- Keeps a battery pack from rattling in a window cleaning robot; one lies under the pack and one on top.
- Pack: 80 g, 15 mm wide, 104 mm long, 29 mm high, long edges rounded at 6.5 mm.
- It stands in a pocket 15.8 x 104.8 mm whose floor meets the walls in a 0.8 mm radius.
- Gap to fill: 1.4 mm below the pack, and 1.4 mm between the pack and the cover's ribs. Moulding tolerances change it by a few tenths.
- The pack's leads leave its top face 45 mm from the middle.
- The pack must not be pressed hard, and can be replaced in service.
- 120,000 a year.

A soft strip is all this needs, so it is die-cut from foam sheet, with adhesive on one face to keep it in place during assembly.

The sheet is 2 mm thick and is squeezed to 1.4 mm, by 30 %. If the gap grows by 0.3 mm the foam still presses; if it shrinks by as much, the foam gives way and the cells are hardly loaded.

At 12 mm wide it clears the radius round the pocket's floor, with almost 2 mm to each wall, and the pack's rounded back presses on its middle 7 mm. At 80 mm long it ends 40 mm from the middle, 5 mm short of the leads. The outline is the same for top and bottom, so one cutting die and one stock item serve both places.

The part in FreeCAD (millimetres):

```python
"""Battery pad."""

import FreeCAD as App
import Part
from FreeCAD import Vector

FOAM_T = 2
BATTERY_FOAM = (12, 80, 2)  # outline: width, length and corner radius


def rounded(w, h, r, z0, z1):
    """Makes a block from z0 to z1, centred on the Z axis, with rounded upright edges."""
    block = Part.makeBox(w, h, z1 - z0, Vector(-w / 2, -h / 2, z0))
    upright = [
        e for e in block.Edges
        if abs(e.Vertexes[0].X - e.Vertexes[1].X) < 1e-6
        and abs(e.Vertexes[0].Y - e.Vertexes[1].Y) < 1e-6
    ]
    return block.makeFillet(r, upright)


pad = rounded(*BATTERY_FOAM, 0, FOAM_T)

result = pad
Part.show(result)
```
